Seventy-two pistons a year go into the arm cylinders of a spraying robot, three to each machine. The piston slides in a ground steel barrel of 32 mm bore at up to about 0.28 m/s, in clean oil at 70 bar on either side, and is sealed by a 27.5 × 2.5 mm O-ring with a PTFE cap. Its rod is 17.5 mm thick and ends in a shoulder with a 1 mm chamfer, from which an M12 stem runs on for 22 mm, threaded over its last 18 mm; the rod is pushed with 5.6 kN and pulled with 4 kN.

Phosphor bronze can run directly on the steel barrel, so the piston needs no separate guide rings. It is turned from bar to 31.94 mm, which leaves 0.06 mm of play.

The length is 24 mm. It covers the whole 22 mm stem and leaves a land of about 10 mm on each side of the seal, so the piston stays square in the bore. One 3.15 mm wide groove in the middle holds the seal, which works both ways.

The push goes straight into the rod's shoulder. Allowing for its chamfer, about 75 mm² of contact carries 5.6 kN, or 75 MPa, which the bronze stands. The pull goes through 18 mm of M12 thread, one and a half diameters. The thread runs right through, so it can be tapped in one pass. Oil could creep along it past the seal, and the changing load could unscrew it, so the piston is tightened against the shoulder with strong anaerobic adhesive on the thread, which seals and locks it. Small chamfers lead the piston into the barrel.

The model, in CadQuery:

```python
"""Piston."""

import cadquery as cq

PLAY = 0.04
LEAD = 0.5
THREADS = {
    "M3": (3, 0.5, 2.5, 3.4), "M4": (4, 0.7, 3.3, 4.5), "M5": (5, 0.8, 4.2, 5.5), "M6": (6, 1, 5, 6.6),
    "M8": (8, 1.25, 6.8, 9), "M10": (10, 1.5, 8.5, 11), "M12": (12, 1.75, 10.2, 13.5), "M20": (20, 2.5, 17.5, 22),
    "M10x0.75": (10, 0.75, 9.2, 10.5), "M14x1.5": (14, 1.5, 12.5, 15), "M16x1.5": (16, 1.5, 14.5, 17),
    "M18x1.5": (18, 1.5, 16.5, 19), "M32x1.5": (32, 1.5, 30.5, 33), "M80x2": (80, 2, 78, 81), "3/4-16": (19.05, 1.588, 17.5, 20),
    "G1/8": (9.73, 0.907, 8.8, 10), "G1/4": (13.16, 1.337, 11.8, 13.5), "G3/8": (16.66, 1.337, 15, 17), "G1/2": (20.96, 1.814, 19, 21.5),
}
BORE = 32
PISTON_L = 24


def groove(z, width, d_from, d_to):
    return (
        cq.Workplane("XY", origin=(0, 0, z - width / 2))
        .circle(d_to / 2)
        .circle(d_from / 2)
        .extrude(width)
    )


GROOVE_W = {1.5: 2.15, 2: 2.65, 2.5: 3.15}
bore_d = BORE
length = PISTON_L
size = "M12"
cord = 2.5

body = (
    cq.Workplane("XY", origin=(0, 0, -length))
    .circle((bore_d - 1.5 * PLAY) / 2)
    .extrude(length)
    .edges("<Z or >Z")
    .chamfer(LEAD)
    .cut(groove(-length / 2, GROOVE_W[cord], bore_d - 1.7 * cord, bore_d + 1))
    .faces(">Z")
    .workplane(origin=(0, 0, 0))
    .hole(THREADS[size][0])
)

result = body
```
